Upper mast guide and front gear-case half for a model forklift; 50 a year.

Datum: floor centre; x left, −y front; mm.

- Chassis: top z 60; 3 mm pegs (±16, −50); M2 pilots (±27, −46).
- Mast: centre y −56, 13.6 × 13, foot at z 9 when down, 45° grooves to x ±5, travel 70. Right rear lug to x −9.3 stops at z 95.
- Lift axle: 3 mm, along y from −55.5, at x 13.8, z 92. Pinion 18 across; wheel 22 × 5 at y −33.
- Worm: 14 × 16, x 4.7 to 20.7, y −33, z 76. Gearmotor 16 across, from x 2 to −32.6.
- Rear case half: joint y −33; M2 at (−19.5, 63.5), (−19.5, 87.5), (25, 66), (25, 83).
- Chain ends: lugs 6 wide, back y −39.7; M2 at z 98.3 and 87.1, adjustable 3.5 toward each other.
- Hall sensor: 3 × 4.1, at (−8, −52, 99.2).
- Drive plate: x ±2, top z 65.5, from y −41.3 back; beside it a servo and its lead, x −15 to 7, up to z 64.8.
- Shell: front inside y −56.9 out to x ±19.8, slotted to x ±7.55 for the mast; beyond, up to z 62.4, a rim at y −54.5 that runs back at 45° from x ±22.7; roof inside slopes from z 101.5 at the front to z 110.6 at y −50.5.
- Mast force 24 N, moment 90 N mm; warm motor.

Guide, pinion axle and chain ends must keep their places relative to each other, so one piece holds them all. It encloses a warm motor, hence PETG, which softens later than PLA.

At full lift only about 22 mm of the mast is still guided. The load's moment then gives 90 / 22 = 4 N at each end; a jam at the stop, 24 × 14 / 22 = 15 N. Play turns into tilt, so the V ribs have just 0.1 mm a side. The part is filament printed upright, so that each layer draws the ribs' 45° flanks as a clean outline; supports carry the overhangs.

One peg stands in a 3.2 mm hole and places the tower. The other has a slot 4.2 mm long, so an error in their distance can't jam it. The mast's channel ends at z 95 as the upper stop.

The chain lugs slide in a groove 6.5 mm wide, with slots for their screws. The case splits on the worm's axis, so motor and gears are laid in from behind.

The model, in FreeCAD:

```python
"""Tower."""

import FreeCAD as App
import Part
from FreeCAD import Vector
import math

PLAY = 0.25  # sliding faces, a side
FIT = 0.1  # seats, a side
GUIDE_PLAY = 0.1
LEAD_IN = 0.4
PILOT_D = 1.6
CLEAR_D = 2.4
PILOT_DEPTH = 7
MODULE = 1
LENGTH, WIDTH, HEIGHT = 120, 82, 113
CORNER, CORNER_R = 16, 7
SEAM_FRONT = 60
ROOM_Y = 41.5
LIP_INSET = 5.75
ROOF_Z, ROOF_INSET = 102.5, 8
PLATE_FRONT_Z = 65.5
STROKE, RISE = 70, 35
MAST_Y, MAST_Z0, MAST_Z1 = -56, 9, 108.5
MAST_W = 13.6
LANE = 6.5
NOSE = 8
VEE_X, VEE_FLAT = 5, 0.6
STOP_X, STOP_Y, STOP_Z, STOP_H = 9.3, 3, 22, 3
MAGNET_Y = 4
SENSOR_AT = (-8, MAST_Y + MAGNET_Y, 99.2)
SENSOR_SIZE = (3, 4.1, 1.5)
SLOT_X = 7.3
SLOT_Y = -43.5
PITCH = 10
EAR_R = 2.75
WAIST = 0.8
STRAND = 10  # links over the top, and as many under the foot
ANCHOR_Z = 102.5
FORK_PITCH = 11
END_LUG_W = 6
END_LUG_Z = 0.8
END_LUG_Y = -39.7
END_SCREW_Z = 4.2
SETTING = 3.5  # travel of each; the pins' play lengthens a strand by 1.8
WASHER_D = 5
PINION_TEETH = 16
WORM_WHEEL_TEETH = 20
WORM_WHEEL_W = 5
WORM_D = 12
RACK_X = MAST_W / 2 - MODULE
LIFT_X, LIFT_Z = RACK_X + PINION_TEETH * MODULE / 2, 92
BEARER_R = 5  # round the lift axle
BEARER_X = LIFT_X + BEARER_R
PINION_Y, WORM_Y = -52.8, -33
WORM_Z = LIFT_Z - (WORM_WHEEL_TEETH * MODULE + WORM_D) / 2
WORM_X0, WORM_X1 = 4.7, 20.7
LIFT_AXLE_D = 3
LIFT_AXLE_Y = -55.5
MOTOR_X, GEARBOX_D, GEARBOX_L = 2, 16, 16
CAN_D = 15.5
CAN_FLATS = 12
SHAFT_D = 3
TOWER_X, TOWER_FRONT, TOWER_REAR, TOWER_TOP, TOWER_EAVE = 12, -56.5, -38, 107, 100.5
FOOT_T, FOOT_X, FOOT_SCREW, PEG, PEG_D = 3, 30, (27, -46), (16, -50), 3
PEG_SLOT = 4.2  # one peg stands in a round hole, the other in a slot of this length that points at it
CASE_X0, CASE_X1, CASE_FRONT, CASE_TOP = -23, 28.5, -43, 91
CASE_SCREWS = ((-19.5, 63.5), (-19.5, 87.5), (25, 66), (25, 83))  # x, z
TUNNEL_X0, TUNNEL_X1 = -15.5, 7
SIDES = (-1, 1)
X, Y, Z = Vector(1, 0, 0), Vector(0, 1, 0), Vector(0, 0, 1)


def block(x0, x1, y0, y1, z0, z1):
    """A box between six faces."""
    return Part.makeBox(abs(x1 - x0), abs(y1 - y0), abs(z1 - z0), Vector(min(x0, x1), min(y0, y1), min(z0, z1)))


def prism(points, way):
    """A closed outline, extruded along way."""
    return Part.Face(Part.makePolygon(points + [points[0]])).extrude(way)


def slot(a, b, diameter, way):
    """A slot round the centres a and b, extruded along way."""
    end = (b - a).normalize() * (diameter / 2)
    flank = end.cross(Vector(way).normalize())
    edges = [
        Part.LineSegment(a + flank, b + flank).toShape(),
        Part.Arc(b + flank, b + end, b - flank).toShape(),
        Part.LineSegment(b - flank, a - flank).toShape(),
        Part.Arc(a - flank, a - end, a + flank).toShape(),
    ]
    return Part.Face(Part.Wire(edges)).extrude(way)


def plan(z, inset, height):
    """The body's eight-sided plan, extruded upward."""
    x, y = WIDTH / 2 - inset, LENGTH / 2 - inset
    c = CORNER - inset * (2 - math.sqrt(2))
    corners = [(x, c - y), (x, y - c), (x - c, y), (c - x, y), (-x, y - c), (-x, c - y), (c - x, -y), (x - c, -y)]
    body = prism([Vector(px, py, z) for px, py in corners], Z * height)
    uprights = [e for e in body.Edges if e.BoundBox.ZLength > height / 2]
    return body.makeFillet(max(CORNER_R - inset, 1), uprights)


def both_sides(half):
    """A symmetric outline from its half at +x."""
    return [*half, *[(-x, y) for x, y in reversed(half)]]


def guideway(play):
    """The mast's way through chassis and tower, with a V rib on each side; play lies square to its flanks."""
    tip = VEE_X + PLAY
    flat = VEE_FLAT + PLAY - play * math.sqrt(2)
    base = flat + SLOT_X - tip
    points = both_sides([(SLOT_X, -LENGTH), (SLOT_X, MAST_Y - base), (tip, MAST_Y - flat), (tip, MAST_Y + flat), (SLOT_X, MAST_Y + base), (SLOT_X, SLOT_Y)])
    return prism([Vector(x, y, 0) for x, y in points], Z * HEIGHT)


def stop_channel(z0, z1):
    return block(-STOP_X - PLAY, -MAST_W / 2, MAST_Y + STOP_Y - PLAY, MAST_Y + LANE + PLAY, z0, z1)


def wrap(start, way, rise=RISE):
    """The pins (y, z) of one strand, which leaves start upward (1) or downward (-1) and lies taut on the mast."""
    noses = [(MAST_Y + s * LANE * math.cos(math.radians(a)), z + rise + s * NOSE * math.sin(math.radians(a))) for s, z in ((1, MAST_Z1 - NOSE), (-1, MAST_Z0 + NOSE)) for a in range(181)]

    def touches(y, z, heading):
        c, s = math.cos(heading), math.sin(heading)
        end = (y + PITCH * c, z + PITCH * s)
        on_lane = noses[-1][1] <= end[1] <= noses[0][1] and abs(end[0] - MAST_Y) < LANE + EAR_R
        return on_lane or any(math.dist(p, end) < EAR_R or 0 < (p[0] - y) * c + (p[1] - z) * s < PITCH and abs((p[1] - z) * c - (p[0] - y) * s) < EAR_R - WAIST for p in noses)

    pins, heading = [start], way * math.pi / 2
    for _ in range(STRAND):  # each link swings in until it lies on the mast
        y, z = pins[-1]
        heading -= 0.3
        for swing in (0.1 ** k for k in range(1, 7)):
            while not touches(y, z, heading + swing):
                heading += swing
        pins.append((y + PITCH * math.cos(heading), z + PITCH * math.sin(heading)))
    return pins


CHAIN_REAR, CHAIN_FRONT = MAST_Y + LANE + EAR_R, MAST_Y - LANE - EAR_R
UPPER = wrap((CHAIN_REAR, ANCHOR_Z), 1)  # from the anchor over the top to the fork: it carries the load
FORK_Z = round(UPPER[-1][1] - FORK_PITCH, 1)
LOWER = wrap((CHAIN_FRONT, FORK_Z), -1)  # from the fork under the foot to the tensioner: it draws the fork down
TENSIONER_Z = round(LOWER[-1][1], 1)
END_SCREWS = (ANCHOR_Z - END_SCREW_Z, TENSIONER_Z + END_SCREW_Z)


def gear_room():
    """The room that tower and cap leave for motor, worm and lift gear."""
    gearbox = Part.makeCylinder(GEARBOX_D / 2 + FIT, GEARBOX_L + 2 * FIT, Vector(MOTOR_X + FIT, WORM_Y, WORM_Z), -X)
    can = Part.makeCylinder(CAN_D / 2 + FIT, WIDTH / 2, Vector(0, WORM_Y, WORM_Z), -X)
    flats = CAN_FLATS / 2 + FIT
    can = can.common(block(-WIDTH, WIDTH, WORM_Y - flats, WORM_Y + flats, WORM_Z - CAN_D, WORM_Z + CAN_D))
    shaft = Part.makeCylinder(SHAFT_D / 2 + 1, WORM_X0, Vector(0, WORM_Y, WORM_Z), X)
    worm = Part.makeCylinder(WORM_D / 2 + MODULE + 2 * PLAY, WORM_X1 - WORM_X0 + 2 * PLAY, Vector(WORM_X0 - PLAY, WORM_Y, WORM_Z), X)
    rear = WORM_Y + WORM_WHEEL_W / 2 + PLAY
    wheel = Part.makeCylinder((WORM_WHEEL_TEETH + 3) * MODULE / 2, WORM_WHEEL_W + 3 * PLAY, Vector(LIFT_X, rear, LIFT_Z), -Y)
    pinion = Part.makeCylinder((PINION_TEETH + 3) * MODULE / 2, rear - PINION_Y + PLAY, Vector(LIFT_X, rear, LIFT_Z), -Y)
    tunnel = block(TUNNEL_X0, TUNNEL_X1, -ROOM_Y, 0, 0, PLATE_FRONT_Z + PLAY)  # over the drive plate and a servo's lead
    return [gearbox, can, shaft, worm, wheel, pinion, tunnel]


slope = ROOF_INSET / (HEIGHT - ROOF_Z)
rib_y = MAST_Y - VEE_FLAT - MAST_W / 2 + VEE_X + PLAY
foot = block(-FOOT_X, FOOT_X, TOWER_FRONT, -ROOM_Y, SEAM_FRONT, SEAM_FRONT + FOOT_T)
foot = foot.common(plan(SEAM_FRONT, LIP_INSET, FOOT_T))
side = [(TOWER_FRONT, SEAM_FRONT), (TOWER_REAR, SEAM_FRONT), (TOWER_REAR, TOWER_TOP), (TOWER_FRONT + slope * (TOWER_TOP - TOWER_EAVE), TOWER_TOP), (TOWER_FRONT, TOWER_EAVE)]
tower = prism([Vector(-TOWER_X, y, z) for y, z in side], X * (2 * TOWER_X))
rib = block(-SLOT_X + FIT, SLOT_X - FIT, rib_y, TOWER_FRONT, SEAM_FRONT, TOWER_EAVE)
bearer = block(0, BEARER_X, TOWER_FRONT, PINION_Y - PLAY, SEAM_FRONT, LIFT_Z + BEARER_R)  # bearer of the axle
case = block(CASE_X0, CASE_X1, CASE_FRONT, WORM_Y, SEAM_FRONT, CASE_TOP)
part = tower.multiFuse([foot, rib, bearer, case]).removeSplitter()

cuts = gear_room()
cuts.append(block(LIFT_X, WIDTH, PINION_Y - PLAY, 0, LIFT_Z - BEARER_R, HEIGHT))
cuts.append(guideway(GUIDE_PLAY))
cuts.append(stop_channel(0, STOP_Z + STOP_H + STROKE))  # its end is the upper stop
# the sensor's pocket
sx, sy, sz = SENSOR_AT
half_y, half_z = SENSOR_SIZE[0] / 2 + FIT, SENSOR_SIZE[1] / 2 + FIT
cuts.append(block(sx - TOWER_X, sx, sy - half_y, sy + half_y, sz - half_z, sz + half_z))
# groove and slots in which anchor and tensioner are set toward each other, and room for the lower washer
cuts.append(block(-END_LUG_W / 2 - PLAY, END_LUG_W / 2 + PLAY, SLOT_Y, END_LUG_Y, 0, ANCHOR_Z - END_LUG_Z + PLAY))
for s, z in zip(SIDES, END_SCREWS):
    cuts.append(slot(Vector(0, TOWER_REAR, z), Vector(0, TOWER_REAR, z + s * SETTING), CLEAR_D, Y * (SLOT_Y - TOWER_REAR)))
cuts.append(block(-WASHER_D / 2 - LEAD_IN, WASHER_D, TOWER_REAR, WORM_Y, WORM_Z + WORM_D / 2, HEIGHT))
cuts.append(Part.makeCylinder((LIFT_AXLE_D + FIT) / 2, PINION_Y - LIFT_AXLE_Y, Vector(LIFT_X, PINION_Y, LIFT_Z), -Y))
for x, z in CASE_SCREWS:
    cuts.append(Part.makeCylinder(PILOT_D / 2, PILOT_DEPTH, Vector(x, WORM_Y, z), -Y))
for s in SIDES:
    cuts.append(Part.makeCylinder(CLEAR_D / 2, FOOT_T, Vector(s * FOOT_SCREW[0], FOOT_SCREW[1], SEAM_FRONT)))
# the hole places the tower, the slot only squares it
cuts.append(Part.makeCylinder(PEG_D / 2 + FIT, FOOT_T, Vector(PEG[0], PEG[1], SEAM_FRONT)))
peg_slot = Vector(-PEG[0], PEG[1], SEAM_FRONT)
reach = X * ((PEG_SLOT - PEG_D - 2 * FIT) / 2)
cuts.append(slot(peg_slot - reach, peg_slot + reach, PEG_D + 2 * FIT, Z * FOOT_T))

for tool in cuts:
    part = part.cut(tool)

result = part.removeSplitter()
Part.show(result)
```
